Each cheek of a robot's wrist has an open belt drive. Design one cover that fits both cheeks; 600 a year.

From the wrist axis, with x toward the tool, and height from the outer face of a fitted foam gasket:
- Seat: a flat land round a long oval opening, between radii of 42 and 53 mm about two centres, at x = 0 and x = -247 mm.
- Seven M3 threads: (-263, ±44), (-165, ±47), (-45, ±47) and (47, 0) mm. A 4.5 mm steel sleeve round each screw takes its clamping load.
- Inside: a 34 mm hub on the wrist axis rises 13.6 mm. Pulleys and belts rise 10.6 mm, within 21 mm of the centre line, as far back as x = -246 mm.
- IP54, with coolant and grinding dust.
- The wrist enters machine doors: keep it low, with nothing to catch.
- Removed to tension belts.

One mould serves both cheeks if the cover is symmetrical about its long axis, and the screw pattern allows that. So 600 a year come from a single tool, in ABS with 3 mm walls.

The outline follows the land: 353 × 106 mm. The cover is 18 mm high, which leaves 15 mm inside and so 1.4 mm over the tallest hub. Only the middle has to be that high. From 7 mm up, the sides lean in to a crown of 36 mm radius at the wrist, and the crown's tail is drawn out to a long ellipse, so a door frame slides off. The belts still fit below.

The screws sit in wells of about 3.8 mm radius that open outward through the side. They let a key in, drain coolant, and need no slides in the mould. The holes are 4.6 mm for the sleeves, so the plastic is not crushed and the foam is squeezed evenly. But an M3 head is 5.5 mm wide and alone laps the plastic by only 0.45 mm all round, a poor hold on a cover that a door may knock. So each screw has a 7 mm washer, 0.5 mm thick, under its head, for which the wells have room. It laps the plastic by 1.2 mm, and the 10 mm screws still reach 5.1 mm into their threads.

The model, in build123d:

```python
"""Wrist cover. The wrist axis is at x = 815, and the gasket's outer face at z = 0."""

import math
from typing import NamedTuple
from build123d import *

FOREARM = 815
FLOOR = Location()
PITCH = {3: 0.5, 4: 0.7, 5: 0.8, 6: 1, 8: 1.25, 10: 1.5, 12: 1.75}
CLEARANCE = {3: 3.4, 4: 4.5, 5: 5.5, 6: 6.6, 8: 9, 10: 11, 12: 13.5}
DRAFT = math.tan(math.radians(1.2))
SHELL = 3  # of moulded covers


def on_y(y, way=1, x=0, z=0):
    return Plane((x, y, z), x_dir=(1, 0, 0), z_dir=(0, way, 0))


def polar(radius, angle):
    return radius * math.cos(math.radians(angle)), radius * math.sin(math.radians(angle))


def corners(width, height, x=0, y=0):
    return [(x + i * width / 2, y + j * height / 2) for i, j in ((1, 1), (-1, 1), (-1, -1), (1, -1))]


class Screws(NamedTuple):
    """Like screws on one joint face. The threads lie under the face, and the heads bear at grip above it."""
    face: Plane
    points: list
    d: int
    length: float
    grip: float
    through: float = 0  # thickness of a wall that is tapped right through
    passage: float = 0  # depth from the face of a grease way that runs on behind the thread, which is then fine

    @property
    def pitch(self):
        return 1 if self.passage else PITCH[self.d]

    @property
    def thread_depth(self):
        return self.through or math.ceil(self.length - self.grip + 1.5 * self.pitch)

    @property
    def drill_depth(self):
        return self.passage or self.thread_depth + 3 * self.pitch

    def seen_from(self, plane):
        """The same screws in the coordinates of a piece that stands on that plane."""
        return self._replace(face=Plane(plane.location.inverse() * self.face.location))

    def places(self, height=0.0):
        return [self.face.location * Pos(x, y, height) for x, y in self.points]

    def heads(self, frame=FLOOR):
        return [frame * place for place in self.places(self.grip)]


FORK_HALF = 86
CHEEK_START = 568
COVER_RADIUS = 53
COVER_HEIGHT = 18
COVER_CROWN = 36
COVER_TAIL = 55
GASKET_FITTED = 1.4
SLEEVE_HOLE = 4.6  # a 7 mm washer under each screw's head laps its rim
COVER_POINTS = [(x, s * z) for x, z in ((552, 44), (650, 47), (770, 47)) for s in (1, -1)] + [(FOREARM + 47, 0)]
COVER_SCREWS = [Screws(on_y(s * FORK_HALF, s), COVER_POINTS, 3, 10, GASKET_FITTED + SHELL) for s in (-1, 1)]
COVER_HOLES = COVER_SCREWS[0]._replace(face=Plane.XY, grip=SHELL)
ADD, CUT, KEEP = Mode.ADD, Mode.SUBTRACT, Mode.INTERSECT


def outline(points, radius=0.0):
    """A polygon as a face, with rounded corners if a radius is given."""
    face = Face(Wire.make_polygon([(x, y, 0) for x, y in points]))
    return face.fillet_2d(radius, face.vertices()) if radius else face


def rod(diameter, low, high, plane=Plane.XY, mode=ADD, at=((0, 0),)):
    return add([Solid.make_cylinder(diameter / 2, high - low, Plane(plane.location * Pos(x, y, low))) for x, y in at], mode=mode)


def prism(face, low, high, plane=Plane.XY, mode=ADD):
    return extrude(plane.offset(low).location * face, high - low, dir=plane.z_dir, mode=mode)


def block(xs, ys, zs, mode=ADD, plane=Plane.XY, radius=0.0):
    return prism(panel(xs, ys, radius), *zs, plane, mode)


def panel(xs, ys, radius=0.0, inset=0.0):
    return outline(corners(xs[1] - xs[0] - 2 * inset, ys[1] - ys[0] - 2 * inset, sum(xs) / 2, sum(ys) / 2), radius)


def about(size, middle=0.0):
    return middle - size / 2, middle + size / 2


def drafted(sketch, levels, plane=Plane.XY, mode=ADD):
    """A ruled loft through sketch(inset) at each (height, inset)."""
    return add(Solid.make_loft([(plane.offset(height).location * sketch(inset)).outer_wire() for height, inset in levels], ruled=True), mode=mode)


def teardrop(a, ra, b, rb):
    """Two circles and the tangents between them."""
    a, b = Vector(a), Vector(b)
    way = math.degrees(math.atan2((b - a).Y, (b - a).X))
    turn = math.degrees(math.acos((ra - rb) / (b - a).length))
    near = [a + Vector(polar(ra, way + t)) for t in (turn, 180, -turn)]
    far = [b + Vector(polar(rb, way + t)) for t in (-turn, 0, turn)]
    return Face(Wire([Edge.make_three_point_arc(*near), Edge.make_line(near[2], far[0]), Edge.make_three_point_arc(*far), Edge.make_line(far[2], near[0])]))


def tapered(face, low, high, plane=Plane.XY, mode=ADD, parting=0.0):
    """An extrusion that has the sketch's size at the parting, and draft from there toward both ends."""
    halves = [(plane.offset(parting).location * Solid.extrude(face, (0, 0, end - parting)), math.copysign(1, end - parting)) for end in (low, high) if end != parting]
    return add([half.draft([f for f in half.faces() if abs(f.normal_at().dot(plane.z_dir)) < 0.5], plane.offset(parting), way * math.degrees(math.atan(DRAFT)))
                for half, way in halves], mode=mode)


def cover_plan(inset):
    """Round at the wrist; toward the crown, its tail is drawn out to an ellipse."""
    radius, tail = COVER_RADIUS - inset, COVER_TAIL * (inset > 2 * SHELL)
    front = Edge.make_three_point_arc((FOREARM, -radius), (FOREARM + radius, 0), (FOREARM, radius))
    rear = [Edge.make_bezier(*[(CHEEK_START + tail, s * radius), (CHEEK_START - radius, s * radius), (CHEEK_START - radius, 0)][::s], weights=[1, math.sqrt(0.5), 1]) for s in (1, -1)]
    return Face(Wire([front, Edge.make_line(front @ 1, rear[0] @ 0), *rear, Edge.make_line(rear[1] @ 1, front @ 0)]))


def cover_shape(wall):
    """The oval wrist cover's outside, or with a wall its inside."""
    with BuildPart() as shape:
        drafted(cover_plan, [(-1, wall), (7 - wall / 2, wall + 0.4), (COVER_HEIGHT - wall, COVER_RADIUS - COVER_CROWN + wall / 3)])
        for x, y in COVER_POINTS:
            out = (Vector(x, y) - (min(max(x, CHEEK_START), FOREARM), 0)).normalized()
            tapered(teardrop((x, y), 4.2 + wall, Vector(x, y) + out * 12, 4.2 + wall), -2 if wall else SHELL, 25, mode=CUT, parting=25)
    return shape.part


def wrist_cover_side():
    with BuildPart() as side:
        block((400, 1000), about(300), (0, 100))
    return side.part


shape = cover_shape
side = wrist_cover_side
screw_groups = [COVER_HOLES]
hole = SLEEVE_HOLE

with BuildPart() as cover:
    add(shape(0))
    add(side(), mode=KEEP)
    add(shape(SHELL), mode=CUT)
    for screws in screw_groups:
        rod(hole or CLEARANCE[screws.d], 0, screws.grip, screws.face, CUT, screws.points)

result = cover.part
```
